- Stops splashed coolant from creeping under a cable socket on a motor.
- Lies between the socket's flange, 29 mm square with 3 mm corners, and a milled aluminium seat of at least that size.
- Datum: socket centre. Four M2.5 screws on a 23 mm square; a Ø23 well in the seat, through which wires pass.
- The screws close the joint to a gap of 0.8 mm.
- Surroundings: oil mist, coolant, up to 100 °C.
- Two per motor, so 40,000 a year.

With two flat faces and no groove, a flat gasket is enough. Nitrile resists oil and coolant, and sheet cut on a steel-rule die needs no mould.

The sheet is 1 mm thick. Closed to 0.8 mm, it is squeezed by a fifth, which takes up milling marks without pushing the rubber far out of the joint.

The outline follows the flange, so nothing protrudes to be caught. The Ø23 bore matches the well and leaves a sealing band 3 mm wide at its narrowest, in the middle of each side. Ø3 holes let the M2.5 screws pass freely. They lie outside the band, 3.3 mm from the bore, so coolant that follows a screw still meets rubber.

The part in build123d (millimetres):

```python
"""Connector gasket."""

from math import cos, radians, sin
from build123d import *

WELL_D = 23
PLATE_W = 29
PLATE_HOLES = 23
GASKET_T = 1


def polar(r, angle):
    return r * cos(radians(angle)), r * sin(radians(angle))


def turned(points, angle):
    """Corners (x, y, and a radius if they have one) turned about the origin."""
    c, s = polar(1, angle)
    return [(x * c - y * s, x * s + y * c, *rest) for x, y, *rest in points]


QUARTERS = (0, 90, 180, 270)
PLATE_SCREWS = [turned([(PLATE_HOLES / 2, PLATE_HOLES / 2)], a)[0] for a in QUARTERS]
thickness = GASKET_T
bore = WELL_D

with BuildPart() as plate:
    with BuildSketch():
        RectangleRounded(PLATE_W, PLATE_W, (PLATE_W - PLATE_HOLES) / 2)
    extrude(amount=thickness)
    Hole(bore / 2)
    with Locations(*PLATE_SCREWS):
        Hole(1.5)

result = plate.part
```
